Design the propeller guard for a 39 g indoor quadcopter that flies into walls and chair legs at 1 m/s, at 5 °C and up, without the blades touching anything; the finished craft must fit a 150 x 150 x 50 mm tray, and we need 100,000 guards a year. Four propellers, 58.4 mm across, turn on upright axes at the corners of a 65 mm square, and with heights taken from the floor their blades sweep 37.3 to 40.5 mm and their hubs end at 42.2 mm. The guard mounts on a 17.8 mm round cup about each axis, top at 29 mm, which holds a round pod at most 15.4 mm across and has two notches 2.4 mm wide, open upward from 23.2 mm, at 54° either side of the outward diagonal, and on that diagonal a flat seat facing outward, 9.0 mm from the axis, with a 1.1 mm pilot hole for a 1.4 x 4 screw at 26 mm.

One continuous ring lets neighbouring lobes share a knock, and four screws change it. It is moulded in PA6, which bears about twice the knock of PP.

The band, 1.1 x 3.4 mm, runs from 41.3 to 44.7 mm, above the blades. It can bend inward over the tips, and it keeps the hubs off the floor when the craft lands upside down. The waists between lobes thicken to 1.5 mm in the middle, where a knock bends them most.

Eight T-section struts carry the band. Their spines are 1.6 mm deep under the blades for stiffness, but 0.45 mm beside them. With lobes of 34.4 mm outer radius that would leave 3.5 mm to the tips. By estimate that suffices for about 1 m/s against a wall, with no margin, but only 0.7 m/s against a post at one strut. The lobes' outer radius is therefore 37.4 mm, which leaves 6.5 mm to the tips. Even if stiffness falls with the cube of the strut's reach, 27.1 mm instead of 24.1 mm, a strut takes (6.5 / 3.5)² / (27.1 / 24.1)³ = 2.4 times the energy, or about 1.1 m/s against a post and 1.5 m/s against a wall. The margin against a post is small, and both cases need testing. The ring is 139.8 mm wide and fits the tray.

At each cup a yoke, 1.4 x 3.5 mm, joins two struts. Their 2 mm keys drop into the notches and help the screw with side loads. The screw's head sits in an oval recess, which a mould slide forms.

CAD program (build123d, mm):

```python
"""Guard."""

import functools
import math
from build123d import *

PATTERN = 65
ARM = PATTERN / math.sqrt(2)
WALL = 0.7
DRAFT = 1
RIB_DRAFT = 0.6
PLAY = 0.1
FIT = 0.2  # between two mouldings, each side
POD_R = 7.7
LOBE_R, WAIST_R = 37.4, 76  # the lobes leave the struts 6.5 mm to bend before they reach the blades
BAND_Z, BAND_HEIGHT, BAND = 41.3, 3.4, 1.1
SWELL, SWELL_R, SWELL_ANGLE = 0.4, 62, 34  # each waist is thicker in the middle, where a knock bends it most
STRUT_ANGLE, STRUT_WIDTH, STRUT_WEB, STRUT_FLARE, STRUT_SETBACK = 54, 3.2, 1, 1.2, 0.2
STRUT_LEAN, STRUT_SLOPE, STRUT_BEND, STRUT_GUSSET_R = 1.5, 11.5, 9.5, 14
SPINE_WIDTH, SPINE_BESIDE_BLADE, SPINE_BEND = 1, 0.45, 8
SPINE_HEIGHT = 1.6
YOKE_R, YOKE_TOP_Z, YOKE_ANGLE = 9, 25.5, 64
YOKE_Z, YOKE_THICK = 22, 1.4
KEY_WIDTH, KEY_Z, KEY_TOP_Z = 2, 23.4, 29.5
PLATE_WIDTH, PLATE_THICK, PLATE_Z, PLATE_TOP_Z, PLATE_CORNER = 7.2, 1.4, 20.2, 28.4, 2
SEAT_Z, SEAT_OVAL, SEAT_FLOOR = 26, (4.4, 3.2), 0.75
CLEAR_D = 1.6
UP = (Align.CENTER, Align.CENTER, Align.MIN)


def tan(angle):
    return math.tan(math.radians(angle))


def facing_down(z):
    return Plane((0, 0, z), x_dir=(1, 0, 0), z_dir=(0, 0, -1))


def arms(radius=0):
    """The four diagonals, x pointing outward."""
    return PolarLocations(radius, 4, start_angle=45)


def taper_slab(width, z0, z1, x0, x1, draft=RIB_DRAFT):
    """A slab along x of that width at z0, which widens toward z1."""
    far = width / 2 + abs(z1 - z0) * tan(draft)
    with BuildPart() as slab:
        with BuildSketch(Plane.YZ.offset(x0)):
            Polygon((-width / 2, z0), (width / 2, z0), (far, z1), (-far, z1), align=None)
        extrude(amount=x1 - x0, dir=(1, 0, 0))
    return slab.part


def strut_line(depth, upright=None):
    """Top, knee and foot (radius, z) of a strut, that far in from its outer face; its upright part may have a depth of its own."""
    slope, lean = tan(STRUT_SLOPE), tan(STRUT_LEAN)
    foot_r = YOKE_R + BAND
    top_r, foot_z = LOBE_R - STRUT_SETBACK - (upright or depth), YOKE_TOP_Z + (depth - STRUT_WEB) * math.hypot(1, slope)
    knee_z = (foot_z + (top_r - BAND_Z * lean - foot_r) * slope) / (1 - lean * slope)
    return (top_r, BAND_Z), (top_r - (BAND_Z - knee_z) * lean, knee_z), (foot_r, foot_z)


def strut_section(points, bends):
    """A section through the motor's axis; bends gives each knee its radius."""
    with BuildSketch(Plane.XZ) as section:
        Polygon(*points, align=None)
        for knee, radius in bends.items():
            fillet(section.vertices().sort_by_distance((*knee, 0))[0], radius)
    return section.sketch


def strut():
    """A T-section strut along x with its key, about the motor's axis. Its spine is deep where it bends, and low beside the blades."""
    outer, inner, middle = strut_line(0), strut_line(STRUT_WEB), strut_line(STRUT_WEB / 2)
    crest = strut_line(STRUT_WEB + SPINE_HEIGHT, STRUT_WEB + SPINE_BESIDE_BLADE)
    gusset = (STRUT_GUSSET_R, outer[2][1] + (STRUT_GUSSET_R - outer[2][0]) * tan(STRUT_SLOPE))
    heel = YOKE_R + BAND / 3
    flat = strut_section([*outer[:2], gusset, (heel, KEY_Z - FIT), (heel, YOKE_TOP_Z), *inner[::-1]], {outer[1]: STRUT_BEND, inner[1]: STRUT_BEND - STRUT_WEB})
    top = BAND_Z + BAND_HEIGHT
    spine = strut_section([(middle[0][0], top - PLAY), *middle, (YOKE_R, middle[2][1]), (YOKE_R, crest[2][1]), *crest[::-1],
                           (LOBE_R - BAND - SPINE_BESIDE_BLADE / 2, top - PLAY)], {middle[1]: STRUT_BEND - STRUT_WEB / 2, crest[1]: SPINE_BEND})
    spine_slab = taper_slab(SPINE_WIDTH - (top - KEY_Z) * tan(RIB_DRAFT), top + 1, KEY_Z, 0, LOBE_R + 1)
    wide, narrow = STRUT_WIDTH / 2, STRUT_WIDTH / 2 - (BAND_Z - KEY_Z) * tan(RIB_DRAFT)
    with BuildPart() as one:
        with BuildPart():
            extrude(flat, amount=STRUT_WIDTH + STRUT_FLARE, both=True)
            with BuildSketch(Plane.YZ):
                with BuildLine():
                    Polyline((0, KEY_Z - 1), (narrow, KEY_Z - 1), (wide, BAND_Z - STRUT_FLARE))
                    RadiusArc((wide, BAND_Z - STRUT_FLARE), (wide + STRUT_FLARE, BAND_Z), 1.3 * STRUT_FLARE)
                    Polyline((wide + STRUT_FLARE, BAND_Z), (wide + STRUT_FLARE, top), (0, top))
                    mirror(about=Plane.YZ)
                make_face()
            extrude(amount=LOBE_R + 1, dir=(1, 0, 0), mode=Mode.INTERSECT)
        with BuildPart():
            extrude(spine, amount=SPINE_WIDTH, both=True)
            add(spine_slab, mode=Mode.INTERSECT)
        for plane, height, draft in ((Plane.XY.offset(YOKE_TOP_Z), KEY_TOP_Z - YOKE_TOP_Z, DRAFT), (facing_down(YOKE_TOP_Z), YOKE_TOP_Z - KEY_Z, 3)):
            with BuildSketch(plane):
                with Locations((POD_R + PLAY, 0)):
                    Rectangle(YOKE_R + 0.3 - POD_R - PLAY, KEY_WIDTH, align=(Align.MIN, Align.CENTER))
            extrude(amount=height, taper=draft)
        chamfer(one.edges().filter_by_position(Axis.Z, KEY_TOP_Z - 0.01, KEY_TOP_Z + 0.01).sort_by(Axis.X)[-1], 0.7)
    return one.part


@functools.cache
def screw_seat(reach=3):
    """The oval recess and clearance hole of a guard screw, about the motor's axis, x pointing outward."""
    with BuildPart() as seat:
        with BuildSketch(Plane.YZ.offset(YOKE_R + SEAT_FLOOR)):
            with Locations((0, SEAT_Z)):
                SlotOverall(*SEAT_OVAL)
        extrude(amount=reach)
        with Locations(Plane.YZ.offset(YOKE_R - PLAY) * Location((0, SEAT_Z))):
            Cylinder(CLEAR_D / 2, SEAT_FLOOR + PLAY, align=UP)
    return seat.part


def yoke():
    """Two struts, the arc that joins them round the cup, and the plate with the screw's seat."""
    leg, seat = strut(), screw_seat()
    up, down = (PLATE_TOP_Z - YOKE_TOP_Z) * tan(RIB_DRAFT), (YOKE_TOP_Z - PLATE_Z) * tan(RIB_DRAFT)
    half, face = PLATE_WIDTH / 2, YOKE_R + PLATE_THICK
    with BuildPart() as part:
        with BuildSketch(Plane.YZ.offset(YOKE_R - 1)) as outline:
            Polygon((half - down, PLATE_Z), (half, YOKE_TOP_Z), (half - up, PLATE_TOP_Z),
                    (up - half, PLATE_TOP_Z), (-half, YOKE_TOP_Z), (down - half, PLATE_Z), align=None)
            fillet(outline.vertices().group_by(Axis.Y)[0], PLATE_CORNER)
            fillet(outline.vertices().group_by(Axis.Y)[-1], PLATE_CORNER / 3)
        extrude(amount=PLATE_THICK + 2)
        with BuildSketch(Plane.XZ):
            Polygon((YOKE_R + down, PLATE_Z), (face - down, PLATE_Z), (face, YOKE_TOP_Z), (face - up, PLATE_TOP_Z),
                    (YOKE_R + up, PLATE_TOP_Z), (YOKE_R, YOKE_TOP_Z), align=None)
        extrude(amount=PLATE_WIDTH, both=True, mode=Mode.INTERSECT)
        for side in (1, -1):
            with BuildSketch(Plane.XZ.rotated((0, 0, side * YOKE_ANGLE))):
                Polygon((YOKE_R + PLAY, YOKE_Z), (YOKE_R + YOKE_THICK - PLAY / 2, YOKE_Z), (YOKE_R + YOKE_THICK, YOKE_TOP_Z), (YOKE_R, YOKE_TOP_Z), align=None)
            revolve(axis=Axis((0, 0, 0), (0, 0, -side)), revolution_arc=YOKE_ANGLE - 15)
        with PolarLocations(0, 2, -STRUT_ANGLE, 2 * STRUT_ANGLE, endpoint=True):
            add(leg)
        add(seat, mode=Mode.SUBTRACT)
    return part.part


def band_arc(radius, angle, thick=BAND):
    """An arc of the band about z, centred on x; radius is that of its larger side."""
    lean = BAND_HEIGHT * tan(DRAFT)
    with BuildPart() as arc:
        with BuildSketch(Plane.XZ.rotated((0, 0, -angle / 2))):
            Polygon((radius - thick, BAND_Z), (radius, BAND_Z), (radius - lean, BAND_Z + BAND_HEIGHT),
                    (radius - thick + lean, BAND_Z + BAND_HEIGHT), align=None)
        revolve(axis=Axis.Z, revolution_arc=angle)
    return arc.part


def waist_arc():
    """Half the angle of a waist, and how far out its centre lies."""
    turn = math.degrees(math.asin(PATTERN / 2 / (LOBE_R + WAIST_R)))
    return turn, PATTERN / 2 * (1 + 1 / tan(turn))


@functools.cache
def make_guard():
    turn, waist_at = waist_arc()
    lobe, waist, hanger = band_arc(LOBE_R, 90 + 2 * turn), band_arc(WAIST_R + BAND, 2 * turn), yoke()
    swell = band_arc(SWELL_R, SWELL_ANGLE, WALL)
    with BuildPart() as guard:
        with arms(ARM):
            add(lobe)
        with PolarLocations(waist_at, 4):
            add(waist, rotation=(0, 0, 180))
        with PolarLocations(waist_at - WAIST_R - BAND - SWELL + SWELL_R, 4):
            add(swell, rotation=(0, 0, 180))
        with arms(ARM):
            add(hanger)
    return guard.part


result = make_guard()
```
